- Turns a servo's rotation into the push and pull of a steering link on a model car.
- Shaft: standard 25-tooth servo spline, 5.9 mm over the teeth and 5.4 mm at the root, 3.7 mm long. The arm may cover at most 3.5 mm of it, since the case lies 4.0 mm below the shaft's end.
- Fixing: M3 screw into the shaft's end, over a 6 mm lock washer.
- Link: an M2.5 stud, 20 mm from the axis; a second place at 15 mm for slower steering.
- Load: 65 N across the arm at 20 mm, either way, many times a minute. No free play on the spline.
- Outdoors, 0 to 40 °C, wet and dusty.
- 3,000 a year, and mechanics change it by hand.

Twenty-five fine teeth in a blind socket are cheap to mould and slow to cut, so the arm is moulded, in PA6-GF30 for stiffness.

The socket is 3.2 mm deep, which leaves 0.8 mm to the case. Its teeth are 0.02 mm tight on the radius: the plastic gives a little and takes out the play. A chamfer at the mouth finds the spline. Above it, 1.8 mm of plastic carries the washer, with a 3.2 mm screw hole.

The hub is 9.6 mm across and 5.0 mm high. The blade is 2.6 mm thick, flush with the hub's top, and tapers to a 6 mm round end. Where it leaves the hub it is about 7.2 mm wide and sees 65 x 15.2 = 988 N mm, so 988 / 22.5 = 44 MPa, under half the strength of this nylon when damp. At the 15 mm hole the stress is about 20 MPa. Both link holes are 2.5 mm.

CAD program (CadQuery, mm):

```python
"""Arm."""

import math
import cadquery as cq

LEAD_IN = 0.3


def polar(radius, degrees, start=(0, 0)):
    return start[0] + radius * math.cos(math.radians(degrees)), start[1] + radius * math.sin(math.radians(degrees))


OUTPUT_AT = (0, 0)
SPLINE_D = 5.9
SPLINE_ROOT = 5.4
SPLINE_TEETH = 25
SPLINE_LANDS = (0.1, 0.08)
ARM_THREAD = 3
ARM_HUB, ARM_H, ARM_T, ARM_END, ARM_SOCKET, ARM_HOLES, ARM_HOLE = 9.6, 5.0, 2.6, 6.0, 3.2, (15, 20), 2.5
ARM_GRIP, ARM_LEAD_IN = 0.02, 0.4  # the socket is tight on the spline


def spline_points(grip=0.0):
    """V teeth with a flat at tip and root, one of them on +X."""
    tip, root, step = SPLINE_D / 2, SPLINE_ROOT / 2, 360 / SPLINE_TEETH
    at_tip, at_root = math.degrees(SPLINE_LANDS[0] / 2 / tip), step / 2 - math.degrees(SPLINE_LANDS[1] / 2 / root)
    tooth = [(root, -at_root), (tip, -at_tip), (tip, at_tip), (root, at_root)]
    return [polar(radius - grip, k * step + angle) for k in range(SPLINE_TEETH) for radius, angle in tooth]


def lead_in(body, at, z, diameter, size=LEAD_IN):
    """Chamfers the mouth of a bore that is entered from below."""
    return body.cut(cq.Solid.makeCone(diameter / 2 + size, diameter / 2 - size, 2 * size, cq.Vector(*at, z)))


# the sides of the blade are tangent to a circle in the hub and to the round end
root_r, end_r, end_at = ARM_HUB / 2 - 1, ARM_END / 2, (ARM_HOLES[-1], 0)
tangent = math.degrees(math.acos((root_r - end_r) / end_at[0]))
blade = (
    cq.Workplane("XY", origin=(0, 0, ARM_H - ARM_T))
    .moveTo(*polar(root_r, -tangent))
    .lineTo(*polar(end_r, -tangent, end_at))
    .threePointArc(polar(end_r, 0, end_at), polar(end_r, tangent, end_at))
    .lineTo(*polar(root_r, tangent))
    .close()
    .extrude(ARM_T)
)

socket = cq.Workplane("XY").polyline(spline_points(ARM_GRIP)).close().extrude(ARM_SOCKET)

arm = cq.Workplane("XY").circle(ARM_HUB / 2).extrude(ARM_H).union(blade).cut(socket)
arm = lead_in(arm, OUTPUT_AT, 0, SPLINE_ROOT + ARM_LEAD_IN, ARM_LEAD_IN)
arm = (
    arm.faces(">Z")
    .workplane(origin=(0, 0, 0))
    .hole(ARM_THREAD + 0.2)
    .pushPoints([(x, 0) for x in ARM_HOLES])
    .hole(ARM_HOLE)
)

result = arm
```
